Eight outlets in a rack power strip share three conductors: line, neutral and earth. One part should serve as all three, 150,000 a year.

Datum: the supply end, on the conductor's axis. Three of them run parallel, 7 mm apart. Between 29 and 327 mm they are laid sideways into open slots 2.6 mm wide in the contacts' tails and soldered there. Insulating combs with 3 mm slots hold them on the way, the first from 15.4 to 17.1 mm. An insulating film lies 3.7 mm from the axis, on the side where the slots open.

Two wires are hooked through the conductor near the supply end and soldered: the feed, with a 1.5 mm² core, and beyond it a thinner one to the surge protection, with a 0.75 mm² core. The full 16 A flows from the feed to the outlets, in still air of up to 40 °C around the strip.

Every slot lies on one straight line, so a straight piece of round copper wire is enough. It needs no bends and only one small press operation. At 2.5 mm diameter it has 4.9 mm², so 16 A gives 3.3 A/mm², and it drops into the 2.6 mm slots with 0.1 mm to spare. The length is 330 mm, just past the last tail.

A 2.5 mm wire has no room for the feed's hole, so the first 11 mm is pressed flat to 4.9 x 1.0 mm. That keeps the same copper section. The flats stand on edge, which leaves 6 mm between neighbours and 1.25 mm to the film. The taper back to round ends at 14 mm, before the first comb.

The feed's hole is 1.8 mm, 2.8 mm from the end. The surge wire's is 1.3 mm, at 8.3 mm. All the current passes this second hole, where 3.6 mm² is left and the density rises to 4.4 A/mm². This lasts little more than a millimetre, with full copper on either side.

The model, in CadQuery:

```python
"""Bus bar. Along z, its flat end at the origin and square to y."""

import cadquery as cq

BUS_D = 2.5
BUS_L = 330
BUS_FLAT, FEED_HOLE, SURGE_HOLE = 11, (1.8, 2.8), (1.3, 8.3)  # wires are hooked through a flat end; each hole's size and place

r, wide, thick, taper = BUS_D / 2, 1.96 * BUS_D, 0.4 * BUS_D, BUS_FLAT + 1.2 * BUS_D
bar = (
    cq.Workplane("XZ")
    .polyline([(0, BUS_FLAT), (thick / 2, BUS_FLAT), (r, taper), (r, BUS_L), (0, BUS_L)])
    .close()
    .revolve(360, (0, 0), (0, 1))
)
flat = (
    cq.Workplane("XZ")
    .polyline([
        (-wide / 2, 0), (wide / 2, 0), (wide / 2, BUS_FLAT),
        (r - 0.15, taper), (0.15 - r, taper), (-wide / 2, BUS_FLAT),
    ])
    .close()
    .extrude(thick / 2, both=True)
)
bar = bar.union(flat)
for d, z in (FEED_HOLE, SURGE_HOLE):
    bar = bar.cut(cq.Workplane("XZ").center(0, z).circle(d / 2).extrude(thick, both=True))

result = bar
```
